- Housing of the worm drive that turns a coater's specimen table. It tilts 60° each way with the table.
- Datum: where table axis (z, up) and tilt axis (y, rearward) cross; x right.
- Lower bearing: 19 × 5, sliding fit, underside z -8.5.
- Worm wheel: 25.6 across, middle z 0. Its cover has a 26.95 spigot and three M3 screws on a 38 circle; seat z 13.
- Gear motor: axis x 17, z 0; face y -17; pilot 12.4; four M2 on a 20 square. Its 11.6 worm reaches 23 in.
- Tilt shaft: pressed end 8.04 × 9.5, shoulder y 26. A 3 mm stop pin stands beside it at z -10.
- Below: a still 6.47 stem on the table axis; its socket has M2 screws at x ±7.
- Lead clamps: M3 at (-9, -17, 5) and (0, 15, -13).
- Room: a yoke lies 34 below the tilt axis.
- Tilt torque 0.4 N m; high vacuum. 300 a year.

Wheel, worm and tilt shaft must keep their places to each other, so one block holds all three. I mill it from aluminium 6061-T6, which is light on the tilting head and goes into the vacuum bare.

The body is 44 mm round and 26 high, with a 27 mm room that clears the wheel by 0.7 mm all round. The 8.5 mm wall left over takes the cover's M3 threads. The bearing seat is 19.01 mm, so the outer ring slides in.

A 12.5 mm bore takes the motor's pilot and so sets the gears' centre distance of 17 mm. The worm turns in the same bore with 0.45 mm to spare.

On the worm's side the block ends at x 30. Its lower corner is then 32.7 mm from the tilt axis and passes over the yoke.

A boss 16 mm wide reaches back to y 26 for the tilt shaft's 8 mm press seat and the stop pin. The cover's rear screw stands over this seat, whose top is at z 4. Threads 8 mm deep, with core holes of 9.5 mm, would break 0.5 mm into it, so the cover's threads are 6 mm deep and their core holes 7.5 mm, which leaves 1.5 mm over the seat; the screws reach only 5 mm in. The front right core hole opens into the top of the worm's bore, 1.8 mm below its screw's end, and is deburred there. The floor, 3.5 mm thick, has a 6.5 mm hole for the still stem and the socket's M2 threads.

The part in build123d (millimetres):

```python
"""Spindle case."""

from math import cos, radians, sin
from build123d import *

X, Y, Z = Vector(1, 0, 0), Vector(0, 1, 0), Vector(0, 0, 1)
SIDES = (-1, 1)  # left, right
CUT = Mode.SUBTRACT
PITCH = {2: 0.4, 3: 0.5, 4: 0.7, 5: 0.8, 6: 1, 8: 1.25, 10: 1.5, 12: 1.75, 16: 2}  # coarse threads
RUN_OUT = 3
PRESS = 0.02  # seats for pins and bushes are reamed so much under


def polar(r, angle):
    return r * cos(radians(angle)), r * sin(radians(angle))


def ring_of(r, count, start=0):
    return [polar(r, start + 360 * k / count) for k in range(count)]


def corners(u, v):
    return [(a * u, b * v) for a in SIDES for b in SIDES]


def at(point, way=Z, x_dir=None):
    """The place at a point whose z axis runs along way."""
    return Plane(origin=point, x_dir=x_dir, z_dir=way).location


TILT_BACK = 40
TILT_STOP_R = 10
TILT_PIN = (3, 8)
TILT_PIN_IN = 5
MODULE = 0.8
TEETH = 30
WORM_D = 10
CENTRES = (MODULE * TEETH + WORM_D) / 2
CASE_D, CASE_HALF, CASE_FACE, WHEEL_ROOM, CASE_SCREWS = 44, 13, 17, 27, ring_of(19, 3, 90)
BEARING_Z = (-8.5, 9)
BEARING_SEAT = 19.01
BEARING_SHOULDER = 16.5
BEARING_W = 5
WORM_ROOM = 12.5
CASE_CORNER = 4.5
TRUNNION_D = 8
CASE_BACK = 12
CASE_LEAD_IN = 0.3
BOSS_HALF = 8
GEAR_MOTOR, TILT_BOSS = at((CENTRES, -CASE_FACE, 0), Y, X), TILT_BACK - CASE_HALF - 1
MOTOR_HOLES = corners(10, 10)
LEAD_CLAMP_AT = (-9, -CASE_FACE, 5)
LEAD_DROP = 6
NARROW = (LEAD_DROP, 6)
TILT_LOOP_Y = 21
HEAD_CLAMP = at((0, TILT_LOOP_Y - NARROW[0], -CASE_HALF), -Z, X)
HOLDER_STEM = 6.5
CASE_FLOOR = BEARING_Z[0] - 1
SOCKET_SCREWS = ring_of(7, 2)


def rod(d, z0, z1, places=((0, 0),), mode=Mode.ADD):
    with Locations(*[(x, y, (z0 + z1) / 2) for x, y in places]):
        Cylinder(d / 2, abs(z1 - z0), mode=mode)


def bore(d, z0, z1, places=((0, 0),)):
    rod(d, z0, z1, places, CUT)


def drill(d, points, way, depth, mode=CUT):
    with Locations(*[at(point, way) for point in points]):
        rod(d, 0, depth, mode=mode)


def core(d, pitch=None):
    return round(d - (pitch or PITCH[d]) + 0.001, 1)


def tap(d, points, way, depth, pitch=None, run_out=RUN_OUT):
    """Blind threads, with their core holes drilled further."""
    drill(d, points, way, depth)
    drill(core(d, pitch), points, way, depth + run_out * (pitch or PITCH[d]))


def level(z, places=((0, 0),)):
    return [(x, y, z) for x, y in places]


def lead_in(part, size, *rims):
    """Chamfers the round edges of these (diameter, z)."""
    circles = part.edges().filter_by(GeomType.CIRCLE)
    chamfer([e for e in circles if any(abs(2 * e.radius - d) + abs(e.arc_center.Z - z) < 0.001 for d, z in rims)], size)


def outline(points, r=0):
    with BuildSketch() as sketch:
        with BuildLine():
            Polyline(*points, close=True)
        make_face()
        if r:
            fillet(sketch.vertices(), r)
    return sketch.sketch


def window(u0, u1, v0, v1, r):
    return outline([(u0, v0), (u1, v0), (u1, v1), (u0, v1)], r)


def gear_case(lug):
    """A worm drive's case and the lug that carries it: wheel room, bearing seat, worm bore and tapped holes."""
    with BuildPart() as part:
        with BuildSketch() as plan:
            Circle(CASE_D / 2)
            add(window(0, CENTRES + CASE_HALF, -CASE_FACE, CASE_BACK, 0))
            add(lug)
            add(window(-CASE_D, CASE_D, -CASE_D, -CASE_FACE, 0), mode=CUT)  # the motor's face
            fillet([v for v in plan.vertices() if abs(Vector(v).length - CASE_D / 2) < 0.001 and v.Y > 1 - CASE_FACE], CASE_CORNER)
        extrude(amount=CASE_HALF, both=True)
        bore(WHEEL_ROOM, BEARING_Z[0] + BEARING_W, CASE_HALF)
        bore(BEARING_SEAT, BEARING_Z[0], 0)
        bore(BEARING_SHOULDER, CASE_FLOOR, 0)
        lead_in(part, CASE_LEAD_IN, (WHEEL_ROOM, CASE_HALF), (BEARING_SEAT, BEARING_Z[0] + BEARING_W))
        tap(3, level(CASE_HALF, CASE_SCREWS), -Z, 6)  # the rear core hole ends above the tilt shaft's seat
        with Locations(GEAR_MOTOR):
            bore(WORM_ROOM, 0, CASE_FACE + 8)
            tap(2, level(0, MOTOR_HOLES), Z, 4, run_out=1.6)
    return part.part


case = gear_case(window(-BOSS_HALF, BOSS_HALF, 0, TILT_BOSS, 0))
with BuildPart() as part:
    add(case)
    bore(HOLDER_STEM, -CASE_HALF, 0)
    bore(2, -CASE_HALF, CASE_FLOOR, SOCKET_SCREWS)
    drill(TRUNNION_D, [(0, TILT_BOSS, 0)], -Y, TILT_BOSS)
    drill(TILT_PIN[0] - PRESS, [(0, TILT_BOSS, -TILT_STOP_R)], -Y, TILT_PIN_IN)
    drill(3, [LEAD_CLAMP_AT], Y, CASE_FACE)
    tap(3, [HEAD_CLAMP.position], Z, 7, run_out=1.5)

result = part.part
```
